Inside a bench instrument, a moving stage runs front to back on two ball rails, and this piece carries them. Positions are in mm from the centre line and the housing's front. Six pillars with M4 threads support it at (±126; 40, 360, 562). The rails, 12 wide and 495 long, lie at x ±100, centred at y 300, with holes for M3 screws every 25, the first 10 from the end; the left one must be held straight. The drive's two blocks are screwed from below with M4 at (±12; 34 and 549), and a sensor with M3 at (-50, 535). At the rear a press pushes the stage down, 420 N in all with its weight, through four carriages at (±100; 388 and 512). Cooling air rises from below between y 90 and 250, and a power supply lies beneath y 386 to 514. The yearly need is 100.

Rails copy the face they are screwed to, so the shelf is cast tooling plate, 6 mm thick, which is flat as bought and stays flat when milled. It is left bare.

The plate measures 284 x 546 mm. Two openings of 160 x 140 mm in the front part let the cooling air through. Behind y 360 it is closed, both to carry the press load and to cover the power supply. There each half spans 202 mm between pillars. With 210 N at mid-span, and without the rail's help, it sags 210 × 202³ / (48 × 70 000 × 2556) = 0.2 mm.

Three reamed 4 mm holes along the left rail take pins that touch its outer side, so the fitter pushes the rail against them and tightens it. The right rail has no pins and can follow the stage. Rail and sensor holes are tapped M3 right through.

CAD program (build123d, mm):

```python
"""Shelf."""

from build123d import *

PLATE = 6
SHELF_PILLARS = [(x, y) for x in (-126, 126) for y in (40, 360, 562)]
BRACKET_T = 10
BLOCK_T = 12
BLOCK_FEET = (-12, 12)
OVERRUN = 2
LOAD_Y = 150
PRESS_Y = 450
STAGE_FRONT = -108
STAGE_BACK = 92
STAGE_RAIL_X = 100
STAGE_RAIL_HOLES = [25 * k - 237.5 for k in (0, 3, 4, *range(7, 20, 2))]
RAIL_PINS = [(-8, y) for y in (-212.5, 0, 212.5)]  # the left rail is pushed against them; the right one is tightened as the stage runs along it
STAGE_SENSOR = (-50, 535)
CUT = Mode.SUBTRACT


def moved(points, *centres):
    return [(u + x, v + y) for u, v in centres for x, y in points]


def row(values, v=0):
    return [(u, v) for u in values]


STAGE_RAILS = row((-STAGE_RAIL_X, STAGE_RAIL_X), (LOAD_Y + PRESS_Y) / 2)
STAGE_MOTOR_Y = PRESS_Y + STAGE_BACK + OVERRUN + BRACKET_T
STAGE_SPAN = STAGE_MOTOR_Y - LOAD_Y - STAGE_FRONT + OVERRUN


def patch(u, v, r=0, mode=Mode.ADD):
    with Locations((sum(u) / 2, sum(v) / 2)):
        size = abs(u[1] - u[0]), abs(v[1] - v[0])
        RectangleRounded(*size, r, mode=mode) if r else Rectangle(*size, mode=mode)


def pierce(points, d):
    with Locations(*points):
        Circle(d / 2, mode=CUT)


# Closed over the supply, open over the air inlet
with BuildPart() as shelf:
    with BuildSketch():
        patch((-142, 142), (26, 572), 6)
        for y in (60, 200), (220, 360):
            patch((-80, 80), y, 10, CUT)
        feet = row(BLOCK_FEET, STAGE_MOTOR_Y - BRACKET_T / 2) + row(BLOCK_FEET, STAGE_MOTOR_Y - STAGE_SPAN - BLOCK_T / 2)
        pierce(SHELF_PILLARS + feet, 4.5)
        pierce(moved([(0, y) for y in STAGE_RAIL_HOLES], *STAGE_RAILS) + [STAGE_SENSOR], 3)
        pierce(moved(RAIL_PINS, STAGE_RAILS[0]), 4)
    extrude(amount=-PLATE)

result = shelf.part
```
